Two cameras, one daylight and one thermal, tilt together in this housing, which one motor carries from the side. From the housing's centre, the motor's face is 17 mm out along the tilt axis. The motor is 19 mm across, with three M1.6 threads on a 12 mm circle, and the drum on its turning side begins at 23.5 mm. A lug on the drum's rim, 20° wide and straight behind the axis, reaches in to 21.9 mm and must stop the tilt at 30° up and 95° down. The harness comes through the motor's hollow shaft, and the motor's own lead leaves its face 6.5 mm above the axis.

The cameras sit on a 36 × 46 mm front plate, 18.5 mm ahead, and reach 4 mm behind the centre. The plate takes two M1.6 screws from behind, into posts that end 11 mm ahead. An 18 × 27 mm gyro board stands 13.5 mm behind. Balance discs, 20 mm across with M2 screws, go on the side away from the motor and on the back. The supporting arm passes 27.5 mm behind the axis. Knocks reach 20 N, rain is light, and 150 are needed a year.

The motor must turn this housing, so it is a thin shell: 1.5 mm walls of sintered nylon, with all bosses grown in. It is 36 mm wide and 46 mm high, like the front plate, and ends 20 mm behind the centre. The back edges are rounded to 9 mm and swing clear of the arm.

A knock on a head held from one side bends the motor's mount. The mount is therefore a 22 mm boss that flows out of the side in a 4.5 mm blend. It ends at 23 mm, 0.5 mm short of the drum, and shrouds the motor against rain, except where its rim is notched 1.6 mm deep for the drum's lug. When the cameras look down, this notch faces up and leaves a slit of 2.1 mm, so the motor must be tried in that position under a light spray before the first batch is made.

The motor's screws can only be reached from inside, across the head. Three 3.8 mm holes in the opposite wall let a driver through, and a balance disc then covers them. Both discs sit in pockets 2.2 mm deep.

Two tubes lead a driver from the back to the front plate's screws. The gyro board screws to two bosses on the back wall.

The part in CadQuery (millimetres):

```python
"""Camera head."""

import math
import cadquery as cq

M16_HOLE = 2
PRINT_PLAY = 0.3
M2_INSERT = 3
M2_INSERT_L = 3
M2_INSERT_DEPTH = 4
M2_BOSS = 6
DRIVE_D = 19
DRIVE_L = 11
DRIVE_PCD = 12
DRIVE_ANGLES = (60, 180, 300)
LEAD_SLOT = 5.4
PAD_T, REGISTER, SHROUD_BORE, WAY_D, POCKET_D, RUNNING_GAP = 1.6, 1.2, 20, 6, 16, 0.5  # the motor's seat
LUG_ANGLE = 20
STOP_DEPTH = 1.1
PITCH_STOPS = (-30, 95)
PITCH_SEAT = 17
DRUM_D = 22
HEAD = (36, 40, 46)
HEAD_CORNER = 10
HEAD_BACK_R = 9
HEAD_WALL = 1.5
BEZEL_T = 1.5
BOSS_X, BOSS_BLEND = 23, 4.5
MODULE_Y = -11
MODULE_SCREWS = 20
BEZEL_SCREWS = ((MODULE_SCREWS / 2, 17), (-MODULE_SCREWS / 2, -17))
BEZEL_SEAT = 1.2
BEZEL_TUBE_D = 6.4
DRIVER_HOLE = 3.8
HEAD_BOARD, HEAD_BOARD_X, HEAD_BOARD_Y, HEAD_BOARD_SCREWS, HEAD_REST = (18, 27, 1), -2, 13.5, ((-7.5, 10.5), (-7.5, -9.5)), (3, 16)
HEAD_EDGE = HEAD_BOARD_X + HEAD_BOARD[0] / 2
WEIGHT_D = 20
WEIGHT_T = 3
WEIGHT_DEPTH = 2.2


def polar(radius, angles):
    return [(radius * math.cos(math.radians(a)), radius * math.sin(math.radians(a))) for a in angles]


DRIVE_HOLES = polar(DRIVE_PCD / 2, DRIVE_ANGLES)


def sector(inner, outer, low, high, first, last):
    """Part of a ring about z, from one angle to another."""
    return (
        cq.Workplane("XZ")
        .polyline([(inner, low), (outer, low), (outer, high), (inner, high)])
        .close()
        .revolve(last - first, (0, 0), (0, 1))
        .rotate((0, 0, 0), (0, 0, 1), first)
    )


def stop_track(drum, low, high, first, last):
    """The room that a lug sweeps from one angle to the other."""
    return sector(DRIVE_D / 2, drum / 2 + RUNNING_GAP, low, high, first - LUG_ANGLE / 2, last + LUG_ANGLE / 2)


def motor_seat_room(depth):
    """The room for a gimbal motor that bears on z = 0, this deep: register and lead-in, screw holes, and the harness's way toward +x."""
    register, bore = (DRIVE_D + PRINT_PLAY) / 2, SHROUD_BORE / 2
    step = min(REGISTER, depth) - (bore - register)
    room = (
        cq.Workplane("XZ")
        .polyline([(0, 0), (register, 0), (register, step), (bore, step + bore - register), (bore, depth + RUNNING_GAP), (0, depth + RUNNING_GAP)])
        .close()
        .revolve(360, (0, 0), (0, 1))
    )
    way = (
        cq.Workplane("XY")
        .center(POCKET_D / 4, 0)
        .rect(POCKET_D / 2, LEAD_SLOT)
        .extrude(-PAD_T)
        .intersect(cq.Workplane("XY").circle(POCKET_D / 2).extrude(-PAD_T))
        .union(cq.Workplane("XY").circle(WAY_D / 2).extrude(-PAD_T))
    )
    screws = cq.Workplane("XY").pushPoints(DRIVE_HOLES).circle(M16_HOLE / 2).extrude(-PAD_T)
    return room.union(way).union(screws)


PITCH_PLANE = cq.Plane((PITCH_SEAT, 0, 0), (0, 0, 1), (1, 0, 0))
PITCH_SEAM = BOSS_X - PITCH_SEAT
WEIGHT_SEATS = [
    cq.Plane((WEIGHT_DEPTH - HEAD[0] / 2, 0, 0), (0, 0, 1), (-1, 0, 0)),
    cq.Plane((0, HEAD[1] / 2 - WEIGHT_DEPTH, 0), (0, 0, 1), (0, 1, 0)),
]


def head_body(inset=0):
    return (
        cq.Workplane("XZ", origin=(0, BEZEL_T - HEAD[1] / 2, 0))
        .rect(HEAD[0] - 2 * inset, HEAD[2] - 2 * inset)
        .extrude(BEZEL_T + inset - HEAD[1])
        .edges("|Y")
        .fillet(HEAD_CORNER - inset)
        .faces(">Y")
        .edges()
        .fillet(HEAD_BACK_R - inset)
    )


# the boss flows out of the side
side, reach = HEAD[0] / 2, DRUM_D / 2 + 1
head = (
    head_body()
    .union(cq.Workplane("YZ").circle(DRUM_D / 2).extrude(BOSS_X))
    .edges(cq.selectors.BoxSelector((side - 0.1, -reach, -reach), (side + 0.1, reach, reach), boundingbox=True))
    .fillet(BOSS_BLEND)
)

# the room inside, less the bosses
room = head_body(HEAD_WALL).cut(
    cq.Workplane(PITCH_PLANE).workplane(offset=-PAD_T).circle(DRUM_D / 2).extrude(HEAD_CORNER)
)
for seat in WEIGHT_SEATS:
    room = room.cut(
        cq.Workplane(seat).workplane(offset=-M2_INSERT_L).circle(WEIGHT_D / 2 + HEAD_WALL).extrude(HEAD_CORNER)
    )
for x, z in BEZEL_SCREWS:
    room = room.cut(
        cq.Workplane("XZ", origin=(x, MODULE_Y, z))
        .transformed(rotate=(0, 0, math.degrees(math.atan2(z, x))))
        .center(2, 0)
        .slot2D(4 + BEZEL_TUBE_D, BEZEL_TUBE_D)
        .extrude(-HEAD[1])
    )
room = room.cut(
    cq.Workplane("XZ", origin=(0, HEAD_BOARD_Y, 0))
    .pushPoints(HEAD_BOARD_SCREWS)
    .circle(M2_BOSS / 2)
    .extrude(-HEAD[1])
).cut(
    cq.Workplane("XZ", origin=(HEAD_EDGE - HEAD_REST[0], HEAD_BOARD_Y, 0))
    .slot2D(HEAD_REST[1], HEAD_REST[0], 90)
    .extrude(-HEAD[1])
)
head = head.cut(room)

track = stop_track(DRUM_D + 2, PITCH_SEAM - STOP_DEPTH - RUNNING_GAP, DRIVE_L, 270 - PITCH_STOPS[1], 270 - PITCH_STOPS[0])
head = head.cut(motor_seat_room(PITCH_SEAM).val().moved(PITCH_PLANE.location))
head = head.cut(track.val().moved(PITCH_PLANE.location))

for seat in WEIGHT_SEATS:
    head = head.cut(cq.Workplane(seat).circle((WEIGHT_D + 2 * PRINT_PLAY) / 2).extrude(WEIGHT_T))
    head = head.cut(cq.Workplane(seat).circle(M2_INSERT / 2).extrude(-M2_INSERT_L))

# under one weight, a driver reaches the motor's screws
head = head.cut(cq.Workplane(WEIGHT_SEATS[0]).pushPoints(DRIVE_HOLES).circle(DRIVER_HOLE / 2).extrude(-M2_INSERT_L))

head = (
    head.copyWorkplane(cq.Workplane("ZX", origin=(0, HEAD[1] / 2, 0)))
    .pushPoints([(z, x) for x, z in BEZEL_SCREWS])
    .cboreHole(M16_HOLE, DRIVER_HOLE, HEAD[1] / 2 - MODULE_Y - BEZEL_SEAT, HEAD[1] / 2 - MODULE_Y)
    .copyWorkplane(cq.Workplane("XZ", origin=(0, HEAD_BOARD_Y, 0)))
    .pushPoints(HEAD_BOARD_SCREWS)
    .hole(M2_INSERT, M2_INSERT_DEPTH)
)

result = head
```
